Behind a servo motor's body, this piece carries the rear bearing (162 N radial), the brake (6.3 Nm) and the encoder in dusty 40 °C air; 5,000 a year. In mm from its joint with the body (z rearward, x across, y up), it enters an 80.5 bore, sealed by a 78 x 1.5 O-ring, and takes M4 screws at (±23.5, ±38.5) and a 3 dowel at (40, -23); a 35 x 11 bearing starts at z -15.8 and slides against a 2 wave spring, and the brake's back lies at z -15, with a 44 recess 1.8 deep and M4 threads at radius 31.5, at 30°, 150° and 270°. An 18 x 4.5 duct at y 32.55 and an 8 x 4 socket at y 27.5 pass through, a 50 encoder fills z 3 to 29 with M3 tether ears at x ±31, z -3, an M4 earth lug needs a seat, a cover closes z 32.5 with M3 at (±40.1, -22.4) and (±32.1, 31), and a connector hood sits at y 46.2, with M3 at x -12.35, z 3.5 and x ±32.6, z 24, round a 44 x 17.5 lead opening from z 9.

So many seats, bosses and openings in one closed shape suit die-cast A380. The casting is a barrel with two side lobes and a neck on top; its encoder chamber has side walls 3.1 mm thick at the open rear end and 1.5° of draft.

A nose reaches into the body and ends in a 4 mm wall for the brake. The 80.43 mm spigot, the 43.9 mm brake pilot and the 35 mm bearing seat are turned in one chucking, so they run true to each other. The seat is 13.7 mm deep: bearing, spring and a 0.5 mm lead-in fit.

One window, 18.8 mm wide, passes duct and socket, with 0.4 mm of play beside and above the duct. Bosses for tether and earth lug end at z -3 and are tied to the wall. The front hood screw's thread reaches z 5 in a flange 5.5 mm thick, so a 7 mm wide pad behind it leaves 2 mm of metal instead of 0.5.

The model, in CadQuery:

```python
"""Rear housing, built from its joint with the body at z = 0.

REAR_AT, REAR_BEARING_AT, BRAKE_BACK_AT and the middle figures of HOOD_SCREWS count from the motor's mounting face,
175 in front of that joint.
"""

import math
import cadquery as cq

FRAME = 89.4
HALF = FRAME / 2
STOCK = 0.5  # on the machined faces of the die castings
DRAFT, CORE_DRAFT = 1.5, 3
LEAD_IN = 0.5
FIT, BRAKE_FIT = 0.07, 0.1  # clearance of the spigots and of the brake's pilot
CLEAR_M4 = 4.5
CORD_GROOVE_W = 2.2
CORD_GROOVE_H = 1.2
DOWEL_L = 8
DOWEL_IN = 5
DOWEL_SLIP_D = 3.2
DOWEL_SLIP_L = DOWEL_L - DOWEL_IN + 1
REAR_BEARING, REAR_BEARING_AT = (15, 35, 11, 21.4), 159.2  # 6202, free to slide 1 each way
REAR_BEARING_END = REAR_BEARING_AT + REAR_BEARING[2]
WAVE_GAP = 2
REAR_AT = 175
RAIL = 28.2
REAR_BORE = 80.5
DUCT = (18, 4.5)
DUCT_R = 2
DUCT_Y = 32.55
BRAKE_BACK_AT = 160
BRAKE_CIRCLE_R = 31.5
BRAKE_ANGLES = (30, 150, 270)
BRAKE_PILOT_D = 44
BRAKE_PILOT_H = 1.5
REAR_L, REAR_FLANGE_T, NECK_TOP = 32.5, 5.5, 46.2
LOBE_X, LOBE_TOP, LOBE_BOTTOM = (HALF, 43.8), (24.2, 20.2), (-RAIL, -27)
NECK_X, BARREL_R = (37.4, 36.4), (41.4, 40.5)
SHOULDER_R, NECK_ROOT_R, LOBE_R = 4.4, 2.6, 2
REAR_SCREW, REAR_DOWEL = (23.5, 38.5), (40, -23)
REAR_WALL, BAY_X, BAY_TOP = 3.1, 29.2, 43.5
NECK_PAD_W, NECK_PAD_TOP = 7, 7  # round the front hood screw
CHAMBER_R = BARREL_R[1] - REAR_WALL
NOSE_L, NOSE_BORE, WALL_T, REAR_SPIGOT_L, REAR_CORD_AT = REAR_AT - BRAKE_BACK_AT, 73, 4, 7, -4.4
REAR_HUB_D, REAR_LIP_D = 42.5, 28
LEAD_PLAY = 0.4  # beside and above the duct in the bearing wall
LEAD_WINDOW = (DUCT[0] + 2 * LEAD_PLAY, 24.6, DUCT_Y + DUCT[1] / 2 + LEAD_PLAY)  # width, bottom, top
NECK_WINDOW, WINDOW_R = (44, 9, 26.5), 4.5  # width, front, rear
BOSS_D, BOSS_TOP, TETHER_SCREW_R, EARTH_R, EARTH_ANGLE = 8, -3, 31, 30, 56
COVER_SCREWS = [(side * x, y) for x, y in ((40.1, -22.4), (32.1, 31)) for side in (1, -1)]
COVER_THREAD_L = 7
NECK_THREAD_L = 9
HOOD_SCREWS = [(-12.35, 178.5, 69), (32.6, 199, 68), (-32.6, 199, 68)]


def polar(r, angle):
    return r * math.cos(math.radians(angle)), r * math.sin(math.radians(angle))


def lean(depth, angle):
    return depth * math.tan(math.radians(angle))


def square_of(x, y):
    return [(x, y), (-x, y), (-x, -y), (x, -y)]


REAR_SCREWS = square_of(*REAR_SCREW)
BRAKE_SCREWS = [polar(BRAKE_CIRCLE_R, a) for a in BRAKE_ANGLES]
TETHER_SCREWS = [(TETHER_SCREW_R, 0), (-TETHER_SCREW_R, 0)]
EARTH_SCREW = polar(EARTH_R, EARTH_ANGLE)


def corner(before, point, after):
    """The ends of the arc that rounds a corner, or the corner alone if it is sharp."""
    p = cq.Vector(*point[:2], 0)
    if len(point) < 3:
        return [p]
    a = (cq.Vector(*before[:2], 0) - p).normalized()
    b = (cq.Vector(*after[:2], 0) - p).normalized()
    reach = point[2] / math.tan(a.getAngle(b) / 2)
    return [p + a * reach, p + b * reach]


def outline(points, plane="XY", origin=(0, 0, 0), barrel=None):
    """A polygon; a third number at a corner is its radius.

    A barrel (its radius and that of its roots) bulges out of the level side between the last point and the first.
    """
    corners = [corner(*three) for three in zip([points[-1], *points[:-1]], points, [*points[1:], points[0]])]
    path = cq.Workplane(plane, origin=origin).moveTo(corners[0][-1].x, corners[0][-1].y)
    for start, *end in corners[1:]:
        path = path.lineTo(start.x, start.y)
        if end:
            path = path.tangentArcPoint(end[0], relative=False)
    if barrel:
        r, root = barrel
        low = points[0][1]
        y = low - root
        x = math.sqrt((r + root) ** 2 - y ** 2)
        k = r / (r + root)
        path = (
            path.lineTo(-x, low)
            .tangentArcPoint((-x * k, y * k), relative=False)
            .threePointArc((0, -r), (x * k, y * k))
            .tangentArcPoint((x, low), relative=False)
        )
    start, *end = corners[0]
    path = path.lineTo(start.x, start.y)
    if end:
        path = path.tangentArcPoint(end[0], relative=False)
    return path.close()


def turned(points):
    """A round piece, from the points of its half section: radius and z."""
    return outline(points, "XZ").revolve(360, (0, 0, 0), (0, 1, 0))


def ring(outside, bore, z0, z1):
    a, b = bore / 2, outside / 2
    return turned([(a, z0), (b, z0), (b, z1), (a, z1)])


def mirrored(points):
    """A symmetric outline from its +x half."""
    return [*points, *((-p[0], *p[1:]) for p in points[::-1] if p[0])]


def drafted(profile, height, angle):
    """A level profile drawn out along z, narrowing by the angle and keeping its corners sharp."""
    near = profile.val()
    far = near.offset2D(-lean(abs(height), angle), "intersection")[0].moved(cq.Location(cq.Vector(0, 0, height)))
    return cq.Workplane(obj=cq.Solid.makeLoft([near, far], True))


def pins(places, d, z, length):
    """Round cutters of one size, from height z."""
    return cq.Workplane(origin=(0, 0, z)).pushPoints(places).circle(d / 2).extrude(length)


def drill_depth(d, thread_l):
    """How deep a blind thread's core hole goes at full diameter."""
    return thread_l + 2 * PITCH[d]


PITCH = {3: 0.5, 4: 0.7, 5: 0.8, 6: 1}


def tapped_hole(d, thread_l):
    """A blind thread from z = 0 down, with its core hole and the drill's point."""
    core, depth = (d - PITCH[d]) / 2, drill_depth(d, thread_l)
    return turned([(0, 0), (d / 2, 0), (d / 2, -thread_l), (core, -thread_l), (core, -depth), (0, -depth - lean(core, 20))])


REAR_SPIGOT_R, REAR_SEAT_R = (REAR_BORE - FIT) / 2, REAR_BEARING[1] / 2
NOSE_FRONT, NOSE_FLOOR, REAR_SEAT_END = -NOSE_L - BRAKE_PILOT_H, WALL_T - NOSE_L, REAR_BEARING_END + WAVE_GAP - REAR_AT
BRAKE_PILOT_R = (BRAKE_PILOT_D - BRAKE_FIT) / 2
NOSE_CONTOUR = [
    (BRAKE_PILOT_R - 0.3, NOSE_FRONT), (BRAKE_PILOT_R, NOSE_FRONT + 0.3), (BRAKE_PILOT_R, -NOSE_L), (REAR_SPIGOT_R - 2 * LEAD_IN, -NOSE_L),
    (REAR_SPIGOT_R - 0.3, LEAD_IN + 0.2 - NOSE_L),
    (REAR_SPIGOT_R - 0.3, -REAR_SPIGOT_L - 1), (REAR_SPIGOT_R, -REAR_SPIGOT_L), (REAR_SPIGOT_R, 0)]
REAR_BORE_CONTOUR = [(REAR_SEAT_R + LEAD_IN, NOSE_FRONT), (REAR_SEAT_R, NOSE_FRONT + LEAD_IN), (REAR_SEAT_R, REAR_SEAT_END),
                     (REAR_LIP_D / 2, REAR_SEAT_END), (REAR_LIP_D / 2, 0)]
NECK_SCREWS = [(x, z - REAR_AT) for x, z, _ in HOOD_SCREWS]


def rear_outline(end, z, top):
    """The rear housing across its front (0) or rear (1) end: a barrel with a lobe on each side and the neck above."""
    return outline(mirrored([(LOBE_X[end], LOBE_BOTTOM[end], LOBE_R), (LOBE_X[end], LOBE_TOP[end], SHOULDER_R),
                             (NECK_X[end], LOBE_TOP[end], NECK_ROOT_R), (NECK_X[end], top)]),
                   origin=(0, 0, z), barrel=(BARREL_R[end], LOBE_R))


def chamber_outline(z):
    """Room for the encoder, cored out into both lobes and the neck, round the bosses of the cover screws"""
    side, low, high, neck = LOBE_X[1] - REAR_WALL, LOBE_BOTTOM[1] + REAR_WALL, LOBE_TOP[1] - REAR_WALL, NECK_X[1] - REAR_WALL
    (x, y), (_, upper) = COVER_SCREWS[0], COVER_SCREWS[2]
    return outline(mirrored([
        (x - REAR_WALL, low, 1.5), (x - REAR_WALL, y + REAR_WALL, 2), (side, y + REAR_WALL, 1.5), (side, high, 1.5), (neck, high, 4),
        (neck, upper - 2 * REAR_WALL, 2), (BAY_X, upper - REAR_WALL, 2), (BAY_X, BAY_TOP, 4)]),
        origin=(0, 0, z), barrel=(CHAMBER_R, 2))


def rear_housing_casting():
    back = REAR_L + STOCK
    chamber = drafted(chamber_outline(back), REAR_FLANGE_T - back, DRAFT).faces("<Z").edges().fillet(0.6)
    ends = [rear_outline(0, -STOCK, NECK_TOP + 1).val(), rear_outline(1, back, NECK_TOP + 0.3).val()]
    rear = cq.Workplane(obj=cq.Solid.makeLoft(ends, True))
    # Foot for the two lower screws
    rear = rear.union(
        outline(mirrored([(RAIL, -HALF, LOBE_R), (RAIL, -RAIL / 2)]), origin=(0, 0, -STOCK))
        .extrude(REAR_FLANGE_T + STOCK, taper=DRAFT)
    )
    # Nose inside the housing, closed by the bearing wall
    rear = rear.union(turned([
        (0, NOSE_FRONT - STOCK), (BRAKE_PILOT_R + STOCK, NOSE_FRONT - STOCK), (BRAKE_PILOT_R + STOCK + 0.1, -NOSE_L - STOCK),
        (REAR_SPIGOT_R + 0.1, -NOSE_L - STOCK), (REAR_SPIGOT_R + STOCK + 0.1, -STOCK), (0, -STOCK)]))
    rear = rear.cut(chamber)
    pad_l = NECK_THREAD_L + 2
    pad = cq.Workplane(origin=(HOOD_SCREWS[0][0], BAY_TOP + 1 - pad_l / 2, NECK_PAD_TOP)).rect(NECK_PAD_W, pad_l)
    rear = rear.union(drafted(pad, REAR_FLANGE_T - NECK_PAD_TOP, -10))
    rear = rear.cut(turned([
        (0, NECK_PAD_TOP), (NOSE_BORE / 2, NECK_PAD_TOP),
        (NOSE_BORE / 2 - lean(NECK_PAD_TOP - NOSE_FLOOR, DRAFT), NOSE_FLOOR, 0.7),
        (REAR_HUB_D / 2 + lean(-NOSE_FLOOR, CORE_DRAFT), NOSE_FLOOR, 1), (REAR_HUB_D / 2, 0, 1), (0, 0)]))
    # Bosses for the tether and the earth lug, tied to the wall
    for r, angle in ((TETHER_SCREW_R, 0), (TETHER_SCREW_R, 180), (EARTH_R, EARTH_ANGLE)):
        reach = NOSE_BORE / 2 + 0.5 - r
        boss = (
            cq.Workplane(origin=(r, 0, BOSS_TOP))
            .moveTo(0, BOSS_D / 2)
            .threePointArc((-BOSS_D / 2, 0), (0, -BOSS_D / 2))
            .lineTo(reach, -BOSS_D / 2)
            .lineTo(reach, BOSS_D / 2)
            .close()
        )
        rear = rear.union(drafted(boss, NOSE_FLOOR - BOSS_TOP - 0.5, -CORE_DRAFT).rotate((0, 0, 0), (0, 0, 1), angle))
    return rear.cut(turned([
        (0, NOSE_FRONT - STOCK), (REAR_SEAT_R - 0.25, NOSE_FRONT - STOCK), (REAR_SEAT_R - 0.8, REAR_SEAT_END - STOCK, 0.8),
        (REAR_LIP_D / 2 - 0.4, REAR_SEAT_END - STOCK), (REAR_LIP_D / 2 - 0.6, 0), (0, 0)]))


rear = (
    rear_housing_casting()
    .cut(turned([(0, -FRAME), (0, NOSE_FRONT), *NOSE_CONTOUR, (FRAME, 0), (FRAME, -FRAME)]))
    .cut(turned([(0, NOSE_FRONT), *REAR_BORE_CONTOUR, (0, 0)]))
    .cut(ring(FRAME, REAR_BORE - 2 * CORD_GROOVE_H, REAR_CORD_AT - CORD_GROOVE_W / 2, REAR_CORD_AT + CORD_GROOVE_W / 2))
)
# Rear face and top of the neck
rear = rear.intersect(
    cq.Workplane(origin=(-FRAME, -FRAME, -FRAME)).box(2 * FRAME, FRAME + NECK_TOP, FRAME + REAR_L, centered=False)
)
# The way of the leads from the chamber to the hood
width, z0, z1 = NECK_WINDOW
rear = rear.cut(
    outline(mirrored([(width / 2, z, WINDOW_R) for z in (z0, z1)]), "XZ", (0, NECK_TOP, 0)).extrude(NECK_TOP - BAY_TOP + 2)
)
width, low, high = LEAD_WINDOW
rear = rear.cut(
    outline(mirrored([(width / 2, y, DUCT_R + LEAD_PLAY) for y in (low, high)]), origin=(0, 0, -NOSE_L)).extrude(WALL_T + 1)
)
for d, places in ((3, TETHER_SCREWS), (4, [EARTH_SCREW])):
    rear = rear.cut(pins(places, d, BOSS_TOP, -(NOSE_L + BOSS_TOP)))
for x, y in COVER_SCREWS:
    rear = rear.cut(tapped_hole(3, COVER_THREAD_L).translate((x, y, REAR_L)))
for x, z in NECK_SCREWS:
    rear = rear.cut(tapped_hole(3, NECK_THREAD_L).rotate((0, 0, 0), (1, 0, 0), -90).translate((x, NECK_TOP, z)))
rear = (
    rear.cut(pins(REAR_SCREWS, CLEAR_M4, 0, REAR_FLANGE_T))
    .cut(pins(BRAKE_SCREWS, CLEAR_M4, -NOSE_L, WALL_T))
    .cut(pins([REAR_DOWEL], DOWEL_SLIP_D, 0, DOWEL_SLIP_L))
)

result = rear
```
